Hired camera drones come back with scratched front windows, and this part holds the window so that it can be changed by hand without opening the camera. Measured forward from the camera collar's end face, 64.8 mm across: the collar's outside thread, M58 x 0.75, runs from 1.5 to 4.5 mm; the lens mount's rim, 41 mm across, ends at 5.2 and the lens's glass bulges to 5.7; the window is 43 mm across and 1.5 thick, with a foam gasket, 42 x 36 mm and 1.5 thick, stuck to its back to seal on that rim. A view of 60 degrees across the diagonal must stay clear, the part meets dust and knocks, and the need is 1,000 a year plus spares.

Window and ring are changed as one: the glass is bonded into a pocket 43.2 mm across and 0.8 deep, behind a 1.1 mm lip.

The ring is turned from 6061-T6 tube in two chuckings, one for thread and pocket, one for the outside. It screws down until its end meets the collar, with 3 mm of thread engaged, or four turns. The window's back then stands at 6.2 mm: 0.5 clear of the lens, and squeezing the gasket from 1.5 to 1.0 mm.

The opening is 40 mm across, with a wide flare in front. Its edge lies at 8.8 mm, so the ring leaves the view clear if the lens's entrance pupil is no more than about 34 mm behind it (20 / tan 30°), less 1.7 mm for each millimetre of the pupil's radius, since light enters over its whole width. That has to be confirmed with the lens.

For grip, 160 flutes 0.25 mm deep are milled along the outer cone.

The model, in FreeCAD:

```python
"""Lens ring."""

import FreeCAD as App
import Part
from FreeCAD import Vector

LEAD_IN = 0.3
LENS_RING = ((32.3, 0), (31.4, 3.3), (30.1, 8.1), (29.7, 8.4), (28.5, 10.5), (27.9, 10.5), (20, 8.8))
RIB_COUNT, RIB_CUTTER_D, RIB_DEPTH = 160, 1, 0.25
RING_THREAD_D = 58
RING_THREAD_L = 4.5
GLASS_D, GLASS_T, GLASS_Z, GLASS_SEAT_H = 43, 1.5, 6.2, 0.8
ORIGIN, AXIS = Vector(0, 0, 0), Vector(0, 0, 1)


def section(points):
    """Half section of a turned piece, from (radius, z)."""
    corners = [Vector(r, 0, z) for r, z in points]
    return Part.Face(Part.makePolygon(corners + corners[:1]))


def lens_ring_profile():
    thread, seat, opening = RING_THREAD_D / 2, GLASS_D / 2 + 0.1, LENS_RING[-1][0]
    floor = GLASS_Z + GLASS_T - GLASS_SEAT_H
    return [*LENS_RING, (opening, GLASS_Z + GLASS_T), (seat, GLASS_Z + GLASS_T), (seat, floor + LEAD_IN), (seat + LEAD_IN, floor),
            (thread + 0.2, floor), (thread + 0.2, RING_THREAD_L), (thread, RING_THREAD_L), (thread, 0)]


def rib_path():
    """Both ends (radius, z) of the line that the middle of a flute follows along the ring's cone."""
    (r0, z0), (r1, z1) = LENS_RING[1:3]
    out, run = RIB_CUTTER_D / 2 - RIB_DEPTH, 1
    return (r0 + out, z0), (r1 + out - (r0 - r1) * run / (z1 - z0), z1 + run)


(r0, z0), (r1, z1) = rib_path()
circle = Part.makeCircle(RIB_CUTTER_D / 2, Vector(r0, 0, z0), AXIS)
flute = Part.Face(Part.Wire([circle])).extrude(Vector(r1 - r0, 0, z1 - z0))

# The seam of the turned ring lies in the first flute, so that no rib is split
start = 180 / RIB_COUNT
ring = section(lens_ring_profile()).revolve(ORIGIN, AXIS, 360).rotated(ORIGIN, AXIS, start)
flutes = [flute.rotated(ORIGIN, AXIS, start + i * 360 / RIB_COUNT) for i in range(RIB_COUNT)]

result = ring.cut(flutes)
Part.show(result)
```
